- One of two rods on which the bumper of a robotic mower slides 12 mm back and returns by spring.
- Datum: the rear face of an M6 insert, 12.7 mm deep, in the bumper; distances run backward.
- A rubber ring, 7.5 mm bore and 10 mm long, sits against that face and must grip the rod.
- Front guide, from 22 mm: a polymer bush, 12 mm long, whose 8 mm bore closes to 7.92 mm when pressed in, or a slot that narrows backward from 8.75 mm high to 8.2 mm at 50 mm.
- Rear guide: 8.04 mm bore, from 132 to 141 mm.
- At rest the bumper is held against its spring by a wall face 50 mm back.
- Loads: 195 N along the rod; 5.5 N m of bending at the front from a low knock (estimate).
- Fitted from behind; it must be tightened there.
- Damp, no regular greasing. 8,000 a year.

A sticking rod would blind the bump sensor, so the fit comes first. At 7.8 mm the rod keeps 0.12 mm of play in the tightest bush. It is 303 stainless bar, turned at both ends and ground centreless for a smooth, straight slide.

It is 143 mm long behind its shoulder, so it still fills the rear guide at rest. The tip has a 1 mm chamfer to find the bores. A groove at 50 mm takes a clip that stops against the wall. Its 6 mm root is the weakest plain section. The slot bears on the rod right beside it, so up to 5.5 N m there gives about 260 MPa, which drawn bar stands; in the rod with the bush it is 4.4 N m and about 210 MPa.

The M6 end has a neck of 4.6 mm, which couldn't carry 5.5 N m alone. The shoulder must therefore be pulled hard onto the insert, and that joint is to be tested. A pin through a 3 mm cross hole at 108 mm tightens it; the hole never reaches the rear guide.

The model, in CadQuery:

```python
"""Bumper rod. Ground bar with an M6 end; its shoulder is z = 0."""

import cadquery as cq

ROD_L = 143
ROD_THREAD_L = 11
ROD_FOOT_Y, ROD_CLIP_Y, ROD_BUSH = -448.5, -398.5, (8, 10, 12)
BUSH_PLAY = 0.2  # off the bush's nominal bore: the rod must slide freely in a bush that closes when it is pressed in
ROD_D = ROD_BUSH[0] - BUSH_PLAY


def groove(r, z, width, depth):
    """A groove in a shaft of radius r, from z upward."""
    return cq.Workplane("XY", origin=(0, 0, z)).circle(r + 1).circle(r - depth).extrude(width)


ROD_CLIP_D = 6
ROD_CLIP_W = 0.8
ROD_RELIEF = (4.6, 2.5)
ROD_HOLE = (3, ROD_L - 35)

r = ROD_D / 2
rod = (
    cq.Workplane("XZ")
    .polyline([(0, -ROD_THREAD_L), (2.3, -ROD_THREAD_L), (3, 0.7 - ROD_THREAD_L), (3, 0), (r, 0), (r, ROD_L - 1), (r - 1, ROD_L),
               (0, ROD_L)])
    .close()
    .revolve(360, (0, 0, 0), (0, 1, 0))
    .cut(groove(3, -ROD_RELIEF[1], ROD_RELIEF[1], 3 - ROD_RELIEF[0] / 2))
    .cut(groove(r, ROD_CLIP_Y - ROD_FOOT_Y - 0.05, ROD_CLIP_W, r - ROD_CLIP_D / 2))
    .cut(cq.Workplane("XZ").center(0, ROD_HOLE[1]).circle(ROD_HOLE[0] / 2).extrude(ROD_D, both=True))
)

result = rod
```
